A solenoid air valve must also work without current: a quarter turn of a screwdriver has to lift the solenoid's plunger off its nozzle and hold it there.

Sizes are from the housing's top face and the axis of a vertical bore in it.

- **Bore:** 4.7 mm to a depth of 5.4, narrowing to 4.1 mm at 6, then 2.6 mm from 8.4 to 17.2.
- **Plunger:** its flat end passes the bore 0.25 mm from the axis, at depths from 13.9 to 18.1 mm. It must be pushed 1 mm further away.
- **Room at the plunger:** the nozzle's root is 1.3 mm from the axis, the chamber's floor 1.35 mm.
- **Pin:** a 2 mm pin, fitted afterwards, crosses the bore parallel to the plunger's travel, 2 to 4 mm deep. Its near side is 1.4 mm from the axis, to the right when seen from above with the plunger ahead. It must retain the piece and stop it at both ends of its turn.
- **Seal:** O-ring 2.5 x 1, against 8 bar from below.
- **Surroundings:** hosed down.
- **Quantity:** 5,000 a year.

The lift comes from a half-round tip. The shank is 2.5 mm, the most that clears nozzle and floor with a little play, and its last 4.5 mm are milled away to the axis. With the flat toward the plunger there is 0.25 mm of air between them. After a quarter turn the tip's edge stands 1.25 mm from the axis, which lifts the plunger by 1 mm.

One pin does two jobs in the top 4 mm. Two faces, 1.4 mm from the axis and a quarter turn apart, meet it at either end, and a rounding of the same radius joins them so that the piece turns freely between. Below them the full 4.6 mm leaves a ledge 0.9 mm wide under the pin. It holds against the air's 0.8 × π/4 × 4.1² = 10.6 N.

The shoulder at 7 mm backs the O-ring, which is squeezed by 20% between shank and bore.

Brass C360 turns and mills cleanly at this size and does not rust when hosed. The screwdriver slot is 1 mm wide and 1.2 deep.

CAD program (build123d, mm):

```python
"""Override. A quarter turn clockwise with a screwdriver: the half-round tip lifts the operator's plunger."""

from build123d import *

LEAD_IN = 0.6
OVERRIDE_FACE = 1.4
OVERRIDE_HEAD = 4
OVERRIDE_TIP = 4.5
OVERRIDE_SLOT = (1, 1.2)
OVERRIDE_SHANK, OVERRIDE_GLAND, OVERRIDE_D, OVERRIDE_L, OVERRIDE_SHOULDER, OVERRIDE_COLLAR = 2.5, 4, 4.6, 17, 7, 5.4
DOWN = (Align.CENTER, Align.CENTER, Align.MAX)
CUT, KEEP = Mode.SUBTRACT, Mode.INTERSECT


def bore(d, depth):
    Cylinder(d / 2, depth, align=DOWN, mode=CUT)


def turned(outline, grooves=()):
    """A round piece along Z from (diameter, z) points, less grooves (root, start, width)."""
    with BuildPart() as p:
        with BuildSketch(Plane.XZ):
            Polygon((0, outline[0][1]), *[(d / 2, z) for d, z in outline], (0, outline[-1][1]), align=None)
            for root, z, width in grooves:
                with Locations((root / 2, z)):
                    Rectangle(root, width, align=Align.MIN, mode=CUT)
        revolve(axis=Axis.Z)
    return p.part


def quarter_cam(r, face, corner):
    """A disc with two stop faces, a quarter turn apart."""
    with BuildSketch() as s:
        with Locations((-face, -face)):
            RectangleRounded(4 * r, 4 * r, corner, align=Align.MIN)
        Circle(r, mode=KEEP)
    return s.sketch


def override_outline(play=0, seal=0):
    """With play and room for the seal, its bore."""
    shoulder = OVERRIDE_SHOULDER + seal
    steps = [(OVERRIDE_SHANK, OVERRIDE_L + 2 * play, shoulder), (OVERRIDE_GLAND, shoulder, OVERRIDE_COLLAR + LEAD_IN), (OVERRIDE_D, OVERRIDE_COLLAR, 0)]
    return [(d + play, -z) for d, *depths in steps for z in depths]


with BuildPart() as p:
    add(turned(override_outline()))
    bore(2 * OVERRIDE_D, OVERRIDE_HEAD)
    extrude(quarter_cam(OVERRIDE_D / 2, OVERRIDE_FACE, OVERRIDE_FACE), -OVERRIDE_HEAD)
    Box(10, *OVERRIDE_SLOT, align=DOWN, mode=CUT)
    with Locations((0, 0, -OVERRIDE_L)):
        Box(5, 5, OVERRIDE_TIP, align=(Align.CENTER, Align.MAX, Align.MIN), mode=CUT)

result = p.part
```
